We need the outer body of a pulling solenoid, 600 a year. It returns the flux of a 46 mm armature and holds everything in line. Count from its front face.

- Front cover: 94.08 mm press land at 4 to 11.5 mm, O-ring at 15.5 mm, 90 mm step in front of the land. It bears on the yoke at 20 mm.
- Yoke: 91.08 mm from 20 to 27 mm, then 87.6 mm.
- Coil: 87.5 mm.
- Core: 94.08 mm flange from 133 mm, with a 90 mm step from 141 to 145 mm.
- Plug base: 30 × 30 mm, centred at 41 mm, M3 screws on a 22 mm square.
- On the plug's centreline: 3 mm key pin at 30 mm, M3 earth screw at 35 mm, 10 × 4.4 mm connector at 45.65 mm.

The end pieces stay in for life, against landings of 5 kg. Width may reach 115 mm. Expect 112 °C and dust.

The body is both flux path and frame, so it is S355 tube, turned inside from both ends. An 88 mm bore in a 100 mm tube leaves 1,770 mm² of steel, more than the armature's 1,660 mm².

The yoke's 91 mm seat ends in a shoulder at 27 mm, and the core's 94 mm seat in one at 133 mm. The cover's seat runs to 20.5 mm, 0.5 mm past the yoke's face, so the cover bears on the yoke and not on the tube.

A milled flat 47.5 mm from the axis carries the plug and leaves 3.5 mm of wall at its middle. A 12.5 mm hole passes the connector, whose diagonal is 10.9 mm.

Since the ends never open, each rim is rolled in and staked six times after assembly. The lugs are 7 mm wide and reach 1.7 mm inward, over the 90 mm steps.

CAD program (CadQuery, mm):

```python
"""Housing. The magnet's return path. Each rim is rolled in and staked six times, over the cover and over the core."""

import math
import cadquery as cq

EDGE = 0.5  # edge break and small lead-in
BODY_D = 100
BODY_L = 145
BORE_D = 88
YOKE_SEAT_D = 91
END_SEAT_D = 94
MOUTH_L = 1.5  # shallow lead-in for the O-ring and the press lands
FLAT_H = 47.5  # the plug's flat, from the axis
FLAT_L = 32
ONE_WALL = 10  # depth of the holes in the flat
STAKES = 6
STAKE_W = 7
STAKE_DEPTH = 1.5
STAKE_LUG = 1.7  # how far the staked metal stands in
BEAD = 0.3
REBATE_D = 90  # step on cover and core that the lugs hold
REBATE_L = 4
KEY_D = 3
KEY_X = 30
COVER_L = 20
FLANGE_T = 12  # of the core
YOKE_LAND_L = 7  # its press land
YOKE_BODY_L = 28  # from the yoke's front face to the coil
SOCKET_PLAY = 0.3
COIL_PLUG_T = 4.4
TERMINAL_AT = -(COIL_PLUG_T + SOCKET_PLAY) / 2
PLUG_X = 41
SCREW_GRID = 22
SCREW_D = 3
LEAD_HOLE_D = 12.5
EARTH_X = PLUG_X - 6
SHOULDER_X = COVER_L + YOKE_LAND_L
BOBBIN_X = COVER_L + YOKE_BODY_L
LEAD_X = BOBBIN_X + TERMINAL_AT


def half_section(*corners):
    """Half the section of a round piece, from corners given as (x, diameter)."""
    return cq.Workplane("XY").polyline([(x, d / 2) for x, d in corners]).close()


def rims(piece, *places):
    """The circular edges of a round piece at places given as (x, diameter)."""
    return piece.edges("%CIRCLE").filter(
        lambda edge: any(math.dist((edge.arcCenter().x, 2 * edge.radius()), place) < 0.001 for place in places))


def make_housing_blank():
    """The tube before its rims are staked."""
    core_seat_x, mouth_d = BODY_L - FLANGE_T, END_SEAT_D + 2 * EDGE
    cover_seat_x = COVER_L + EDGE  # the cover bears on the yoke, not on this step
    tube = half_section((MOUTH_L, END_SEAT_D), (0, mouth_d), (0, BODY_D), (BODY_L, BODY_D), (BODY_L, mouth_d),
                        (BODY_L - MOUTH_L, END_SEAT_D), (core_seat_x, END_SEAT_D), (core_seat_x, BORE_D), (SHOULDER_X, BORE_D),
                        (SHOULDER_X, YOKE_SEAT_D), (cover_seat_x, YOKE_SEAT_D), (cover_seat_x, END_SEAT_D)
                        ).revolve(360, (0, 0, 0), (1, 0, 0))
    tube = rims(tube, (0, BODY_D), (BODY_L, BODY_D), (cover_seat_x, YOKE_SEAT_D)).chamfer(EDGE)
    tube = rims(tube, (cover_seat_x, END_SEAT_D), (SHOULDER_X, YOKE_SEAT_D), (core_seat_x, END_SEAT_D)).fillet(0.4)
    flat = cq.Workplane("XY", origin=(0, 0, FLAT_H))
    return (
        tube.cut(flat.moveTo(PLUG_X, 0).rect(FLAT_L, BODY_D).extrude(BODY_D / 2))
        .copyWorkplane(flat)
        .moveTo(PLUG_X, 0).rect(SCREW_GRID, SCREW_GRID, forConstruction=True).vertices().hole(SCREW_D, ONE_WALL)
        .pushPoints([(EARTH_X, 0)]).hole(SCREW_D, ONE_WALL)
        .pushPoints([(LEAD_X, 0)]).hole(LEAD_HOLE_D, ONE_WALL)
        .pushPoints([(KEY_X, 0)]).hole(KEY_D, ONE_WALL)
    )


housing = make_housing_blank()
for end_x, inward in ((0, 1), (BODY_L, -1)):
    floor_x, step_x = end_x + inward * STAKE_DEPTH, end_x + inward * REBATE_L
    rolled_d, bead_d = END_SEAT_D + 2 * EDGE, END_SEAT_D - 2 * BEAD
    mouth = half_section((end_x, bead_d), (end_x, rolled_d), (floor_x, rolled_d), (floor_x, bead_d)).revolve(360, (0, 0, 0), (1, 0, 0))
    bead = half_section((floor_x, bead_d), (floor_x, rolled_d), (step_x, rolled_d), (step_x, bead_d)).revolve(360, (0, 0, 0), (1, 0, 0))
    stakes = (
        cq.Workplane("YZ", origin=(end_x, 0, 0))
        .polarArray(END_SEAT_D / 2, 0, 360, STAKES)
        .rect(BODY_D - REBATE_D, STAKE_W)
        .extrude(inward * STAKE_DEPTH)
    )
    lugs = (
        cq.Workplane("YZ", origin=(floor_x, 0, 0))
        .polarArray(END_SEAT_D / 2, 0, 360, STAKES)
        .rect(2 * STAKE_LUG, STAKE_W)
        .extrude(inward * (REBATE_L - STAKE_DEPTH))
    )
    housing = housing.cut(mouth).union(bead).cut(stakes).union(lugs)

result = housing
```
